People on a walkway read our valve's position from a coloured shell that turns under a clear dome. The mask goes between the two and hides the quarters that don't count. Colour must show to the left and right only, one quarter on each side, and the front and rear quarters stay covered.

Take the centre of the lid's flat top as datum. The turning shell is a sphere of 28 mm radius about a point 1 mm below the datum, and its lower edge is 0.5 mm above the lid. The dome's inside is a sphere of 30.3 mm radius about the same point. The lid has two holes, 1.8 mm across and 2.3 mm deep, 29.3 mm left and right of the centre.

The mask must not turn with the shell. When the lid is off its shaft, nothing else centres the shell, so the mask must keep it within 1 mm. It stays dry and carries no load. 3,000 a year.

Only 2.3 mm lies between the turning shell and the dome, so the mask is a thin cap on the same centre. Its outside radius is 30.1 mm and its wall 1.6 mm. That leaves 0.5 mm to the shell, which can turn freely but can't wander far when the lid is off.

Two pegs, 1.4 mm across and 2 mm long, stand in the lid's holes and stop the mask from turning. The dome is only 0.2 mm above it, so the pegs can't lift out and no screws are needed.

The windows open about 90° each. Below them a 4 mm sill keeps the rim whole and carries the pegs, and a 14 mm strip joins the two covered quarters over the top.

It is injection-moulded in ABS. The windows' sides have 1° of draft along the mould's opening direction, so they need no slides. A flat at the rear, 0.5 mm deep, takes the gate. On the full radius its stub could touch the dome.

The part in CadQuery (millimetres):

```python
"""Mask."""

from math import cos, radians, sin
import cadquery as cq

DRAFT = 1.5
DOME_R = 32.5
DOME_SINK = -1
PEGS = [(side * 29.3, 0) for side in (1, -1)]
MASK_R = DOME_R - 2.4
SHELL = 1.6
GATE_FLAT = MASK_R - 0.5  # at the mask's back; it keeps the gate's stub off the dome


def polar(r, angle):
    return r * cos(radians(angle)), r * sin(radians(angle))


def cupola(r, floor):
    """The part of a sphere about the dome's centre that lies above floor."""
    above = (
        cq.Workplane("XY", origin=(0, 0, floor))
        .rect(4 * r, 4 * r)
        .extrude(2 * r)
    )
    return cq.Workplane("XY", origin=(0, 0, DOME_SINK)).sphere(r).intersect(above)


def sector(angle, spread, floor):
    """A wedge that opens one sector of a cupola above floor."""
    points = [polar(r, angle + s * spread / 2) for r, s in ((10, -1), (60, -1), (60, 1), (10, 1))]
    return (
        cq.Workplane("XY", origin=(0, 0, DOME_R))
        .polyline(points)
        .close()
        .extrude(floor - DOME_R, taper=1)
    )


mask = cupola(MASK_R, 0).cut(cupola(MASK_R - SHELL, 0))
for a in (0, 180):
    mask = mask.cut(sector(a, 92, 4))

gate_plane = cq.Plane(origin=(0, GATE_FLAT, 0), xDir=(1, 0, 0), normal=(0, *polar(1, DRAFT)))
mask = mask.cut(cq.Workplane(gate_plane).rect(4 * MASK_R, 4 * MASK_R).extrude(10))

pegs = cq.Workplane("XY").pushPoints(PEGS).circle(1.4 / 2).extrude(-2)
mask = mask.union(pegs)

result = mask
```
